Between a peristaltic head and its steel upright sits a plate that puts head and drive shaft on one axis; a diluter has two, so 600 are made a year. In mm from that axis, the head's mounting plate in front has a round pilot, 37.9 across and 3 high, and M4 screws at (±20, ±20) that pass through into the upright, which also offers M4 nuts at (±46, 39.5) and (±42.5, -46). The shaft's ball bearing is 26 across and 5 wide with a front flange of 28 x 1.1, and must not move along the axis; the upright is 110 wide with a bore of 34, the floor lies 62 below the axis, torque reaches 1.4 N m, and diluent may drip on the plate.

Head and shaft must share an axis, so one cut from one side makes both seats: a 38 mm bore for the head's pilot and, below it, a 25.95 mm bore for the bearing. The 0.05 mm press holds the bearing's outer ring.

The pilot bore is 4.2 mm deep. Pilot and flange fill 3 + 1.1 = 4.1 mm of it, so the head's mounting plate traps the bearing with 0.1 mm of play and no retaining ring is needed.

Acetal doesn't rust under drips, needs no coating and mills fast. At 8 mm thick it leaves 3.8 mm behind the pilot bore, almost the full length of the bearing's body. Outline, bores and countersinks are all cut from the front, in one set-up. The four outer screws are countersunk, so the user's hand meets a flat face. The lower edge ends 0.5 mm above the floor.

CAD program (CadQuery, mm):

```python
"""Pump plate. Lies in XY with its front face at z = 0 and the pump's axis at the origin."""

import cadquery as cq

SIDES = (-1, 1)
CLEAR = {3: 3.4, 4: 4.5, 5: 5.5, 6: 6.6}
LEAD_IN, BREAK = 0.5, 0.4  # chamfers on the front face's edges, and on the mouth of the bearing's bore
PLATE_W, PLATE_T, PLATE_TOP, PLATE_LOW, PLATE_R = 112, 8, 50, -61.5, 6
PLATE_SCREWS = [(s * x, z) for x, z in ((46, 39.5), (42.5, -46)) for s in SIDES]
SINK_D = 9.2
PILOT_DEPTH = 4.2
PUMP_BEARING = (17, 19.9, 26, 5)
SEAT_PRESS = 0.05
ADAPTER_SCREW, ADAPTER_PILOT = 20, 38

plate = (
    cq.Workplane("XY")
    .box(PLATE_W, PLATE_TOP - PLATE_LOW, PLATE_T, centered=(True, False, False))
    .translate((0, PLATE_LOW, -PLATE_T))
    .edges("|Z and >Y")
    .fillet(PLATE_R)
    .faces(">Z")
    .workplane(origin=(0, 0, 0))
    .cboreHole(PUMP_BEARING[2] - SEAT_PRESS, ADAPTER_PILOT, PILOT_DEPTH)  # centres the bearing and the head's mounting plate
)
plate = plate.faces(">Z").edges().chamfer(LEAD_IN)

r = ADAPTER_PILOT / 2 - 1  # takes in the bore's mouth, but not the pilot's edge
bore_mouth = cq.selectors.BoxSelector(
    (-r, -r, -PILOT_DEPTH - 0.5), (r, r, -PILOT_DEPTH + 0.5), boundingbox=True
)
plate = plate.edges(bore_mouth).chamfer(BREAK)

plate = (
    plate.faces(">Z")
    .workplane(origin=(0, 0, 0))
    .pushPoints(PLATE_SCREWS)
    .cskHole(CLEAR[4], SINK_D, 90)
    .faces(">Z")
    .workplane(origin=(0, 0, 0))
    .rarray(2 * ADAPTER_SCREW, 2 * ADAPTER_SCREW, 2, 2)
    .hole(CLEAR[4])
)

result = plate
```
